A warehouse robot has rubber safety strips round each end. This part backs them and joins them to the frame.

- The frame is a 10 mm steel plate, its underside 28 mm above the floor. Its edge has a bowed end of 1086 mm radius, corners of 161 mm, and straight sides 328 mm from the centre line.
- The strips are 15 mm high and 15 mm deep at most, with their mid-height 29 mm above the floor. They are bonded on and need support over their whole height.
- They run round the end and along both sides to 92 mm from the robot's mid-length. A wheel opening starts at 80 mm.
- The strips may stand at most 21 mm out from the plate's edge.
- Keep 18 mm clear of the floor, and stay below the cover's edge at 40 mm.
- Load: 0.9 kN pushed in at any point.
- 600 a year.

The plate's edge backs only the upper part of a strip, so the strip needs a flat face that reaches lower. A 15 × 4 mm flat bar in S235 gives that face without any machining. It is rolled to the plate's outline, about 1.2 m long when straight, and stitch-welded to the edge from below.

The bar covers 21.5 to 36.5 mm above the floor. Of that, 8.5 mm lies against the plate and 6.5 mm hangs below it. If the whole 0.9 kN lands on 50 mm of the hanging part, the bending stress is 900 × 3.25/(50 × 4²/6) = 22 MPa, so 4 mm is ample. With a 15 mm strip it stands 19 mm out, inside the limit.

Both legs stop 92 mm from mid-length, 12 mm short of the wheel opening. One shape serves both ends of the robot.

The model, in build123d:

```python
"""Bumper rail. Flat bar, rolled to the base plate's end and stitch-welded to its edge from below.
z = 0 is the bar's underside, 21.5 mm above the floor."""

import math
from build123d import *

HALF_L, HALF_W = 460, 342  # half the cover's length and width, at its lower edge
END_R, CORNER_R = 1100, 175  # the ends are bowed
BUMPER_H = 15
BUMPER_T = 15
SKIRT_X = 92
BUMPER_LEAD = 5
RAIL_T = 4  # the flat bar that backs bumpers and skirts over their whole height
CORNER_Y = HALF_W - CORNER_R
END_ANGLE = math.degrees(math.asin(CORNER_Y / (END_R - CORNER_R)))
CORNER_X = HALF_L - END_R + (END_R - CORNER_R) * math.cos(math.radians(END_ANGLE))
BASE_INSET = RAIL_T + BUMPER_T - BUMPER_LEAD


def polar(r, angle, about=(0, 0)):
    return about[0] + r * math.cos(math.radians(angle)), about[1] + r * math.sin(math.radians(angle))


def outline(inset):
    """The body's plan: straight sides, bowed ends and round corners."""
    r, x = CORNER_R - inset, CORNER_X
    side, joint, nose = (x, HALF_W - inset), polar(r, END_ANGLE, (x, CORNER_Y)), (HALF_L - inset, 0)
    with BuildSketch() as plan:
        with BuildLine():
            Line((-side[0], side[1]), side)
            RadiusArc(side, joint, r)
            RadiusArc((-joint[0], joint[1]), (-side[0], side[1]), r)
            mirror(about=Plane.XZ)
            for way in (1, -1):
                ThreePointArc((way * joint[0], joint[1]), (way * nose[0], 0), (way * joint[0], -joint[1]))
        make_face()
    return plan.sketch


with BuildPart() as rail:
    extrude(outline(BASE_INSET - RAIL_T), amount=BUMPER_H)
    extrude(outline(BASE_INSET), amount=BUMPER_H, mode=Mode.SUBTRACT)
    split(bisect_by=Plane.YZ.offset(SKIRT_X))

result = rail.part
```
